An encoder with its own bearings rides on a motor shaft whose end runs out by up to 0.05 mm and grows lengthwise with heat. Its housing must follow those movements but must not turn. Your part ties it to the motor; 6,000 a year.

Datum: the shaft axis, in one plane square to it. The motor offers two 8 mm posts with M3 threads, 35 mm above and below the axis. The housing offers two 7 mm feet with M3 threads, 20 mm left and right; the feet face the posts' plane from behind and are cut to suit your thickness. A fixed rim of 76 mm inside diameter stands in the same plane, so moving areas stay inside it. The encoder's 12 mm shaft passes through the middle.

Side force on the encoder must stay under 5 N. Fitters need to trim its angle by about 2.5° each way.

Two crossed sets of four blades in one flat plate let the housing shift both ways yet hold it against turning. I pierce and blank it from 0.3 mm hard 301 strip, which gives easily along the shaft and stands endless bending.

Each foot pad hangs in a 50 x 32 mm window on blades that run up and down, so it gives sideways. Near the top and bottom edges, 35 mm slits leave blades that run across, so the plate gives vertically against its post tabs.

All blades are 0.8 mm wide with about 12 mm free. One is 12 × 190,000 × 0.0128 / 12³ = 17 N/mm stiff, and four act together: 68 N/mm. At 0.05 mm that is 3.4 N, with about 160 MPa in the blade.

The post holes are slots with 3 mm of travel. At 35 mm radius, 1.5 mm each way trims 2.5°. Apart from the fixed post tabs, the plate is 74 mm across, clear of the rim.

The model, in build123d:

```python
"""Encoder mount. A flat spring, stiff only against turning. The housing's feet hang on blades that give along x, the plate hangs on blades that give along y,
and all give along the shaft, which grows with heat: 0.05 mm of run-out puts under 5 N on the encoder's bearings."""

from build123d import *

CLEAR = {2.5: 2.9, 3: 3.4, 4: 4.5, 6: 6.6, 8: 9.0}
POST_R, POST_D = 35, 8
FOOT_R = 20
FOOT_D = 7
SPRING_T, SPRING_D, SPRING_W, SPRING_WINDOW, BLADE_W, SLIT_W, SLIT_L = 0.3, 74, 64, (50, 32), 0.8, 1, 35
TAB_W, TAB_TRIM = 11, 3  # slots of that length turn the housing 2.5 degrees each way

edge = SPRING_W / 2
with BuildPart() as mount:
    with BuildSketch() as plate:
        Circle(SPRING_D / 2)
        Rectangle(SPRING_D + 1, SPRING_W, mode=Mode.INTERSECT)
        RectangleRounded(TAB_W, 2 * POST_R + POST_D, 3)
        Rectangle(*SPRING_WINDOW, mode=Mode.SUBTRACT)
        with PolarLocations(FOOT_R, 2):
            Rectangle(BLADE_W, SPRING_WINDOW[1])
            Circle(FOOT_D / 2)
        fillet([v for v in plate.vertices() if abs(v.Y) < edge + 0.1 and abs(v.Y) > 1], 1)
        with GridLocations(0, 2 * (edge - BLADE_W) - SLIT_W, 1, 2):
            SlotOverall(SLIT_L, SLIT_W, mode=Mode.SUBTRACT)
        with PolarLocations(FOOT_R, 2):
            Circle(CLEAR[3] / 2, mode=Mode.SUBTRACT)
        with GridLocations(0, 2 * POST_R, 1, 2):
            SlotCenterToCenter(TAB_TRIM, CLEAR[3], mode=Mode.SUBTRACT)
    extrude(amount=SPRING_T)

result = mount.part
```
